In the first reduction of a small servo, this wheel takes the drive from a 12-tooth brass motor pinion and passes up to 0.039 N m to a bronze pinion fixed in its centre. The motor pinion has module 0.3 and a 0.3 module outward shift; the axes are 8.58 mm apart and the ratio is 3.75:1. The bronze pinion offers a spigot with 12 teeth of the same form, turned to 3.9 mm over the tips. Between the fixed face below and the next gear above there is 1.8 mm of height, and a neighbouring hub leaves 7.2 mm of radius. The wheel turns at about 4,000 rpm in grease, and the yearly need is 100,000.

The ratio gives 45 teeth. They are shifted in by 0.3 module to suit the pinion's outward shift, which makes the wheel 13.9 mm over its tips and leaves about 0.3 mm to the neighbouring hub.

The tooth force is 0.039 / 0.00675 = 5.8 N. A 1 mm face keeps the root stress near 55 MPa and leaves 0.8 mm of the height for running gaps. A flat part this thin suits blanking from half-hard C260 strip. Turning it from bar would waste more brass, which counts at 100,000 a year. The rim is then hobbed.

The centre is broached to the spigot's own tooth form, 0.02 mm tight, so the torque passes through twelve teeth. A countersink takes the folded ends of the spigot when it is staked. Both faces have one, so the wheel can go on either way up.

The model, in CadQuery:

```python
"""First wheel, at its height in the servo: z = 0 is the underside of the case, and the fixed face below the wheel is at SEAT_Z."""

import math
import cadquery as cq

DRAFT = 0.5
PRESSURE_ANGLE, SHIFT, BACKLASH, ROOT_FILLET = 20, 0.3, 0.025, 0.3  # pinions shifted out, wheels in
FINE_M = 0.3
WHEEL1_TEETH = 45
PINION1_TEETH = 12
SEAT_Z = 24
COLLAR_STEP = 0.1
WHEEL_LIFT = 0.3
WHEEL1_T = 1
WHEEL1_Z = SEAT_Z + WHEEL_LIFT
SPIGOT_TIGHT = 0.02
SINK_OVER = 0.1


def level(z):
    return cq.Workplane("XY", origin=(0, 0, z))


def tan(angle):
    return math.tan(math.radians(angle))


def polar(radius, angle):
    return radius * math.cos(angle), radius * math.sin(angle)


def drafted_pin(d, z, height, angle=DRAFT):
    """A boss or core pin on the z axis, d across at height z, that narrows over the (signed) height."""
    return (
        cq.Workplane("XZ")
        .polyline([(0, z), (d / 2, z), (d / 2 - abs(height) * tan(angle), z + height), (0, z + height)])
        .close()
        .revolve(360, (0, 0), (0, 1))
    )


def tip_d(teeth, module, shift):
    return module * (teeth + 2 + 2 * shift)


def root_d(teeth, module, shift):
    return module * (teeth - 2.5 + 2 * shift)


def spigot_d(teeth, module):
    return module * (teeth + 1)


def collar_d(teeth, module):
    return round(root_d(teeth, module, SHIFT) - COLLAR_STEP, 1)


def sink_d(teeth, module):
    return spigot_d(teeth, module) + SINK_OVER


def countersink(teeth, module, z, way):
    """The cone at a mouth z of a toothed hole, down to the spigot's core; way is 1 if the hole lies above z, else -1."""
    return drafted_pin(sink_d(teeth, module), z, way * (sink_d(teeth, module) - collar_d(teeth, module)) / 2, 45)


def flank(teeth, module, shift, top, steps):
    """(radius, half the tooth's angle) along an involute flank, from above the root fillet to the radius top."""
    pitch, a = module * teeth / 2, math.radians(PRESSURE_ANGLE)
    base, start = pitch * math.cos(a), root_d(teeth, module, shift) / 2 + ROOT_FILLET * module
    half = (module * (math.pi / 2 + 2 * shift * math.tan(a)) - BACKLASH) / (2 * pitch) + math.tan(a) - a
    radii = [start + (top - start) * k / steps for k in range(steps + 1)]
    rolls = [math.acos(min(base / r, 1)) for r in radii]
    return [(r, half - math.tan(b) + b) for r, b in zip(radii, rolls)]


def toothed(z, teeth, module, shift):
    """A spur gear in plan at height z, with a tooth on +x."""
    side, root = flank(teeth, module, shift, tip_d(teeth, module, shift) / 2, 4), root_d(teeth, module, shift) / 2
    (foot, at_foot), (tip, at_tip), step = side[0], side[-1], 2 * math.pi / teeth
    at_root, radius = at_foot + 0.9 * ROOT_FILLET * module / root, ROOT_FILLET * module
    gear = level(z).moveTo(*polar(root, -at_root))
    for k in range(teeth):
        turn = k * step
        gear = (
            gear.radiusArc(polar(foot, turn - at_foot), radius)
            .spline([polar(r, turn - a) for r, a in side[1:]], includeCurrent=True)
            .threePointArc(polar(tip, turn), polar(tip, turn + at_tip))
            .spline([polar(r, turn + a) for r, a in side[-2::-1]], includeCurrent=True)
            .radiusArc(polar(root, turn + at_root), radius)
            .threePointArc(polar(root, turn + step / 2), polar(root, turn + step - at_root))
        )
    return gear.close()


def toothed_hole(teeth, module):
    """Corners of the broached hole that takes a pinion's toothed spigot."""
    side = flank(teeth, module, SHIFT, (spigot_d(teeth, module) - SPIGOT_TIGHT) / 2, 2)
    tooth = [(r, -a) for r, a in side] + side[::-1]
    return [polar(r, 2 * math.pi * k / teeth + a) for k in range(teeth) for r, a in tooth]


z = WHEEL1_Z
thickness = WHEEL1_T
teeth = WHEEL1_TEETH
pinion_teeth = PINION1_TEETH
pinion_module = FINE_M

wheel = toothed(z, teeth, FINE_M, -SHIFT).extrude(thickness)
wheel = wheel.cut(level(z).polyline(toothed_hole(pinion_teeth, pinion_module)).close().extrude(thickness))
for mouth, way in ((z, 1), (z + thickness, -1)):
    wheel = wheel.cut(countersink(pinion_teeth, pinion_module, mouth, way))

result = wheel
```
